- Wall across the frame of a self-driving cart. It shuts the drive wheels' dirt out of the front bay and carries the deck's front end.
- Datum: centreline, top of the 3 mm steel floor plate, rear face of the wall; y runs forward.
- Floor: two slots for tongues, 20.3 wide and 3.3 deep, centred at x = ±215, y = 1.5.
- Side panels: inner faces at x = ±258; M4 screws at y = 16 and 33, z = 30 and 115.
- Covers above: underside at z = 140; M4 screws at x = ±220, y = 16 and 33.
- Two deck posts, 40 wide and 20 deep, stand at z = 140, x = ±107, y = 23. Each has two M6 screws 20 apart and presses down with up to 500 N.
- Fan, 60 square, in front: centre z = 32, M4 screws 50 apart, 56 air opening.
- Air duct: M4 at x = ±44, z = 74.
- Cables: 28 mm grommets at x = ±82, z = 105 and x = 0, z = 101.
- 200 a year.

Floor, side panels, covers and deck all meet this wall, so one folded sheet offers each of them a face. I use 3 mm mild steel, laser-cut, bent and welded to the floor. The wall is 516 wide and 140 high, with 42 mm flanges along the top and both sides.

The top flange carries the deck posts. 500 N acts 20 mm from the wall: 10 N m. Spread over about 80 mm of flange, that is 120 mm³ and 83 MPa, well below 235.

The flanges stop 8 mm short of the top corners, so the bends do not collide. Two tongues on the lower edge drop into slots in the floor and place the wall for welding. All threads are clinch nuts, because 3 mm gives an M6 thread too few turns; the sheet only needs round holes.

CAD program (CadQuery, mm):

```python
"""Front member. Shuts the wheel wells off from the front bay, and carries fan and duct.

Here z = 0 is the ground, 55 below the top of the floor plate; x and y are the brief's."""

import cadquery as cq

WIDTH = 520
BASE, FRAME_TOP = 55, 195                       # top of the bottom plate, top of frame and shells
THIN = 2
PLATE = 3
DECK_POST_X = 107
DECK_POST_Y = 173
DECK_SCREW_PITCH = 20
SEAM_Y = 174
BAY, FLANGE = 150, 42                           # from the drive wheels' axle forward to the wall's rear face (DECK_POST_Y and SEAM_Y count from that axle too); depth of the flanges
SHELL_SCREW_Y, SHELL_SCREW_Z = (SEAM_Y - 8, SEAM_Y + 9), (85, 170)
TONGUE = (20, 2.5)
MEMBER_TONGUE = 215
LARGE_WAY = 28
SIGNAL_WAY = (82, 160)
DATA_WAY_Z = 156
FAN_Z = 87
FAN_PITCH = 50
FAN_WAY = 56
DUCT_SCREW = (44, 129)
COVER_SCREW_X = 220
MEMBER_RELIEF = 8
CLINCH = {4: (5.4, 7.9, 2), 5: (6.4, 8.7, 2), 6: (8.7, 11, 4)}   # shank, body, height
SIDES, THROUGH = (1, -1), 600


def both(x, *rest):
    return [(s * x, *rest) for s in SIDES]


def four(x, y, about=(0, 0)):
    return [(about[0] + a * x, about[1] + b * y) for a in SIDES for b in SIDES]


def discs(plane, points, d, reach=THROUGH):
    return plane.pushPoints(points).circle(d / 2).extrude(reach, both=True)


def block(width, depth, height, bends, r):
    """A block standing on the base, with its bends rounded."""
    return (
        cq.Workplane("XY", origin=(0, 0, BASE))
        .box(width, depth, height, centered=(True, False, False))
        .edges(bends)
        .fillet(r)
    )


def member():
    """A wall across the frame, flanged for deck, covers and shells."""
    half = WIDTH / 2 - THIN
    length, height = 2 * (half - MEMBER_RELIEF), FRAME_TOP - BASE
    bend = "|X and <Y and >Z"
    top = block(length, FLANGE, height, bend, 2 * PLATE).cut(
        block(length, FLANGE - PLATE, height - PLATE, bend, PLATE).translate((0, PLATE, 0))
    )
    bends, low = "|Z and <Y", height - MEMBER_RELIEF
    ends = block(2 * half, FLANGE, low, bends, 2 * PLATE).cut(
        block(2 * (half - PLATE), FLANGE - PLATE, low, bends, PLATE).translate((0, PLATE, 0))
    )
    tongues = (
        cq.Workplane("XY", origin=(0, PLATE / 2, BASE))
        .pushPoints(both(MEMBER_TONGUE, 0))
        .box(TONGUE[0], PLATE, 2 * TONGUE[1])
    )
    shell_screws = [(y - BAY, z) for y in SHELL_SCREW_Y for z in SHELL_SCREW_Z]
    return (
        top.union(ends)
        .union(tongues)
        .cut(discs(cq.Workplane("XZ"), both(*SIGNAL_WAY), LARGE_WAY))
        .cut(discs(cq.Workplane("XY", origin=(0, 0, FRAME_TOP)), DECK_SCREWS, CLINCH[6][0], 2 * PLATE))
        .cut(discs(cq.Workplane("XY", origin=(0, 0, FRAME_TOP)), both(COVER_SCREW_X, SHELL_SCREW_Y[0] - BAY), CLINCH[4][0], 2 * PLATE))
        .cut(discs(cq.Workplane("YZ"), shell_screws, CLINCH[4][0]))
    )


DECK_SCREWS = [(x + s * DECK_SCREW_PITCH / 2, y) for x, y in both(DECK_POST_X, DECK_POST_Y - BAY) for s in SIDES]
FAN_SCREWS = four(FAN_PITCH / 2, FAN_PITCH / 2, (0, FAN_Z))

result = (
    member()
    .cut(discs(cq.Workplane("XZ"), [(0, FAN_Z)], FAN_WAY))
    .cut(discs(cq.Workplane("XZ"), [(0, DATA_WAY_Z)], LARGE_WAY))
    .cut(discs(cq.Workplane("XZ"), FAN_SCREWS + both(*DUCT_SCREW), CLINCH[4][0]))
    .cut(discs(cq.Workplane("XY", origin=(0, 0, FRAME_TOP)), both(COVER_SCREW_X, SHELL_SCREW_Y[1] - BAY), CLINCH[4][0], 2 * PLATE))
)
```
